- Drives a small robot over smooth floors and up toothed racks on another robot's back.
- Datum: the wheel's axis and inboard face; outward is positive.
- Motor shaft: 3 mm, 2.5 mm over its flat, ending at +1.5 mm. The motor's seat ends at −7 mm.
- Rack: 10.5 mm pitch, round-topped teeth 5.5 mm wide and 6 mm high, 30 mm wide. The robot may wander 10 mm to either side.
- Half-round rubber strips, 2.5 mm wide, are glued to the tooth tips.
- A flexible sheet passes 32.5 mm above the axis; keep at least 4 mm from it.
- The robot's underside reaches 10.4 mm below the axis over the racks and must clear their crests.
- Torque 0.045 N m steady, 0.14 N m stalled; radial load up to 5.3 N.
- Dry, indoors. 80 a year.

Fourteen teeth at 10.5 mm pitch give a pitch radius of 23.4 mm and 27 mm over the rubber. That leaves 5.5 mm under the sheet; sixteen teeth would add 3.3 mm of radius and leave about 2 mm.

The gaps have round bottoms, 21.6 mm from the axis, which ride on the rack's crests and keep the underside 11 mm above them on the level. The width is 10 mm, what the 30 mm rack leaves after the wander.

Printed resin needs no mould for 80 wheels. The outer face prints upward, so supports mark only the inboard side. That side is hollow, with a 1.6 mm web, to save weight.

A 13 mm hub reaches 6.3 mm inboard, 0.7 mm short of the motor's seat. Its blind D bore takes 7.8 mm of shaft. An M2 set screw bears on the flat and takes up the 0.2 mm of play; its nut sits in a slot, because a thread in resin would strip sooner.

CAD program (build123d, mm):

```python
"""Wheel. Inboard face on z = 0. A tooth points along +y, where the bore has its flat."""

import math
from build123d import *

TRACK = 90  # of the wheels and of the racks
TEETH = 14
WHEEL_R = 27  # over the caps
WHEEL_W = 10
ROOT_R, GAP_R = 21.6, 4.2  # bottom of a tooth gap, which rides on the rack's crests, and its rounding
CAP_D = 2.5  # half-round rubber cord
DISH_R, DISH_DEPTH = 18, 2.5
BOSS_D, BOSS_EDGE = 17.5, 0.8
POCKET_R, WHEEL_WALL, POCKET_SLOPE = 19.6, 1.6, 1  # hollow from the inboard face
HUB_D, HUB_L = 13, 6.3
BORE_PLAY = 0.2  # taken up by the set screw
LEAD_IN = 0.4
SHAFT_D, SHAFT_FLAT, SHAFT_L = 3, 2.5, 10
MOTOR_FACE = 31.5  # from the robot's middle
M2_CLEAR = 2.4
NUT_AF, NUT_H, NUT_PLAY = 4, 1.6, 0.1
HUB_NUT_R = 3.8  # from the wheel's axis to the nut's outer face
TIP_R = WHEEL_R - CAP_D / 2
TOOTH_ANGLE = 360 / TEETH
WHEEL_INNER = (TRACK - WHEEL_W) / 2
UP = (Align.CENTER, Align.CENTER, Align.MIN)
DOWN = (Align.CENTER, Align.CENTER, Align.MAX)


def nut_section(play=0):
    """Corners along x."""
    with BuildSketch() as section:
        RegularPolygon((NUT_AF + play) / 2, 6, major_radius=False)
    return section.sketch


def shaft_section(play=0):
    """N20 output shaft: 3 mm, 2.5 over the flat, flat toward +y."""
    with BuildSketch() as section:
        Circle((SHAFT_D + play) / 2)
        with Locations((0, SHAFT_FLAT - SHAFT_D / 2 + play / 2)):
            Rectangle(2 * SHAFT_D, SHAFT_D, align=(Align.CENTER, Align.MIN), mode=Mode.SUBTRACT)
    return section.sketch


def tooth_gap():
    """One gap about the x axis: a round bottom, and flanks that run from it to the corners of the tips."""
    centre = Vector(ROOT_R + GAP_R, 0)
    corner = Vector(TIP_R, -CAP_D / 2).rotate(Axis.Z, TOOTH_ANGLE / 2)
    reach = corner - centre
    touch = centre + Vector(GAP_R, 0).rotate(Axis.Z, math.degrees(math.atan2(reach.Y, reach.X) + math.acos(GAP_R / reach.length)))
    with BuildLine() as gap:
        Line((corner.X, -corner.Y), (touch.X, -touch.Y))
        ThreePointArc((touch.X, -touch.Y), (ROOT_R, 0), touch)
        Line(touch, corner)
        Line(corner, Vector(TIP_R, CAP_D / 2).rotate(Axis.Z, TOOTH_ANGLE / 2))
    return gap.line


with BuildPart() as wheel:
    with BuildSketch():
        with BuildLine():
            add([tooth_gap().rotate(Axis.Z, 90 + (k + 0.5) * TOOTH_ANGLE) for k in range(TEETH)])
        make_face()
    extrude(amount=WHEEL_W)
    with BuildSketch(Plane.XZ):
        Polygon((BOSS_D / 2, WHEEL_W - DISH_DEPTH), (DISH_R, WHEEL_W), (BOSS_D / 2, WHEEL_W), align=None)  # dish round the boss
        rim, middle = WHEEL_W - WHEEL_WALL, WHEEL_W - DISH_DEPTH - WHEEL_WALL
        Polygon((HUB_D / 2, 0), (POCKET_R, 0), (POCKET_R, rim - POCKET_SLOPE), (POCKET_R - POCKET_SLOPE, rim), (DISH_R, rim),
                (BOSS_D / 2, middle), (HUB_D / 2 + POCKET_SLOPE, middle), (HUB_D / 2, middle - POCKET_SLOPE), align=None)  # pocket behind it
    revolve(axis=Axis.Z, mode=Mode.SUBTRACT)
    fillet(wheel.edges().filter_by(GeomType.CIRCLE).group_by(Axis.Z)[-1].filter_by(lambda e: abs(e.radius - BOSS_D / 2) < 0.01), BOSS_EDGE)
    Cylinder(HUB_D / 2, HUB_L, align=DOWN)
    with BuildSketch(Plane.XY.offset(-HUB_L)):  # blind D bore: the shaft's end stops in it
        add(shaft_section(BORE_PLAY))
    extrude(amount=HUB_L + MOTOR_FACE + SHAFT_L - WHEEL_INNER, mode=Mode.SUBTRACT)
    with Locations((0, 0, -HUB_L)):
        Cone(SHAFT_D / 2 + LEAD_IN, SHAFT_FLAT - SHAFT_D / 2, SHAFT_D - SHAFT_FLAT + LEAD_IN, align=UP, mode=Mode.SUBTRACT)
    with BuildSketch(Plane((0, HUB_NUT_R, -HUB_L / 2), x_dir=(0, 0, 1), z_dir=(0, -1, 0))):  # slot for the set screw's nut
        add(nut_section(NUT_PLAY))
        Rectangle(HUB_L, NUT_AF + NUT_PLAY, align=(Align.MAX, Align.CENTER))
    extrude(amount=NUT_H + NUT_PLAY, mode=Mode.SUBTRACT)
    with Locations(Location((0, 0, -HUB_L / 2), (-90, 0, 0))):
        Cylinder(M2_CLEAR / 2, HUB_D, align=UP, mode=Mode.SUBTRACT)

result = wheel.part
```
